Ahead of the condenser in an air-cooled chiller, this part carries a polyester mesh of 214 x 198 mm that keeps dust out of up to 520 m³/h of room air. It fits an opening of 220 x 204 mm, with 6 mm corner radii, in a front wall of 1.5 mm galvanised steel; from the wall's front face, soft condenser fins begin 6 mm behind and the ribs of a removable cover 11 mm ahead, while screw heads begin 112 mm above and below the opening's middle. Users take it out for cleaning without tools, with a pull of at most 40 N, and may offer it up back to front, which must not harm the fins; 2,000 are needed a year.

The wall is steel, so two small magnets can hold the frame and no catch is needed. It is moulded in ABS with walls of about 2 mm. Pockets of 4.1 mm in two side ears let the magnets touch the wall; I expect a pull of about 7 N, still to be tested.

A 230 x 214 mm flange laps the wall by 5 mm. Behind it a rim, 0.4 mm clear of the opening on each side, enters 4 mm and stops 2 mm short of the fins. In front the rim stands 10.5 mm high, which gives fingers a hold and still clears the cover's ribs by 0.5 mm.

Turned round, that tall rim would reach the fins. Posts 7 mm high on the ears then meet the wall first, so it enters only 3.5 mm if held square. But both posts stand at mid-height: offered with its top or bottom edge first, a frame with posts alone tilts about them until the flange meets the wall, and the rim enters about 8 mm, 2 mm into the fins. So the flange has four ribs near the upper and lower ends of its side edges, 20 mm long, 1.5 mm thick and as high as the posts, which is 5 mm above its front face. There they meet the wall beside the opening even if the frame is held low; on the top and bottom edges they could slip into the opening. The rim's edge lies 3.5 mm ahead of the ribs and 3.5 mm beyond their ends, so tilted over them it enters at most √(3.5² + 3.5²) ≈ 5 mm, 1 mm short of the fins.

Six windows of 66 x 93 mm leave 368 of the opening's 449 cm² free, and the 4 mm bars between them support the mesh.

The part in FreeCAD (millimetres):

```python
"""Filter frame."""

from math import radians, tan
import FreeCAD as App
import Part
from FreeCAD import Vector

DRAFT = 1
FILTER_MAGNET_D = 4
FILTER_MAGNET_H = 2
AIR_W = 220
AIR_H = 204


def rounded_rectangle(w, h, r, z=0):
    """Wire of a rectangle with round corners, centred on the z axis."""
    x, y = w / 2, h / 2
    axis = Vector(0, 0, 1)
    return Part.Wire([
        Part.makeLine(Vector(x, r - y, z), Vector(x, y - r, z)),
        Part.makeCircle(r, Vector(x - r, y - r, z), axis, 0, 90),
        Part.makeLine(Vector(x - r, y, z), Vector(r - x, y, z)),
        Part.makeCircle(r, Vector(r - x, y - r, z), axis, 90, 180),
        Part.makeLine(Vector(-x, y - r, z), Vector(-x, r - y, z)),
        Part.makeCircle(r, Vector(r - x, r - y, z), axis, 180, 270),
        Part.makeLine(Vector(r - x, -y, z), Vector(x - r, -y, z)),
        Part.makeCircle(r, Vector(x - r, r - y, z), axis, 270, 360),
    ])


def drafted_block(w, h, r, z, amount):
    """Rounded block from z to z + amount, narrowing with the draft on its way."""
    inset = abs(amount) * tan(radians(DRAFT))
    start = rounded_rectangle(w, h, r, z)
    end = rounded_rectangle(w - 2 * inset, h - 2 * inset, r - inset, z + amount)
    return Part.makeLoft([start, end], True, True)


def slot(length, d):
    """Wire of a slot along x, with its length between the centres of its ends."""
    x, r = length / 2, d / 2
    return Part.Wire([
        Part.makeLine(Vector(-x, r, 0), Vector(x, r, 0)),
        Part.Arc(Vector(x, r, 0), Vector(x + r, 0, 0), Vector(x, -r, 0)).toShape(),
        Part.makeLine(Vector(x, -r, 0), Vector(-x, -r, 0)),
        Part.Arc(Vector(-x, -r, 0), Vector(-x - r, 0, 0), Vector(-x, r, 0)).toShape(),
    ])


def pierce(shape, places, d, depth=10):
    return shape.cut([Part.makeCylinder(d / 2, 2 * depth, p - Vector(0, 0, depth)) for p in places])


def cones(places, d, height, draft=DRAFT):
    """Round bosses or cores of diameter d at their places, growing with the draft along z."""
    return [Part.makeCone(d / 2, d / 2 + height * tan(radians(draft)), height, p) for p in places]


FILTER_EARS = [Vector(s * (AIR_W / 2 + 8), 0, 0) for s in (-1, 1)]


def filter_form():
    """Its rim plugs into the front wall, which lies under z = 0. Offered backward, its posts and ribs keep it off the fins, even if it is tilted."""
    rims = [drafted_block(AIR_W - 0.8, AIR_H - 0.8, 6, 0, amount) for amount in (10.5, -4)]
    flange = Part.Face(rounded_rectangle(AIR_W + 10, AIR_H + 10, 10)).extrude(Vector(0, 0, 2))
    ears = Part.Face(slot(AIR_W + 16, 12)).extrude(Vector(0, 0, 2))
    posts = cones(FILTER_EARS, 8, 7, -DRAFT)
    ribs = [drafted_block(1.5, 20, 0.5, 0, 7).translated(Vector(s * (AIR_W / 2 + 4), t * (AIR_H / 2 - 14), 0))
            for s in (-1, 1) for t in (-1, 1)]  # beside the opening, as high as the posts
    frame = flange.multiFuse([ears] + rims + posts + ribs).removeSplitter()

    cores = cones([p + Vector(0, 0, FILTER_MAGNET_H + 1.5) for p in FILTER_EARS], 4, 4)
    for z, amount in ((10.5, -8.5), (-4, 4)):
        cores.append(drafted_block(AIR_W - 4.6, AIR_H - 4.6, 4, z, amount))
    window = Part.Face(rounded_rectangle(66, 93, 2)).extrude(Vector(0, 0, 2))
    for x in (-70, 0, 70):
        for y in (-97 / 2, 97 / 2):
            cores.append(window.translated(Vector(x, y, 0)))
    return frame.cut(cores)


frame = pierce(filter_form(), FILTER_EARS, FILTER_MAGNET_D + 0.1, FILTER_MAGNET_H)

result = frame.removeSplitter()
Part.show(result)
```
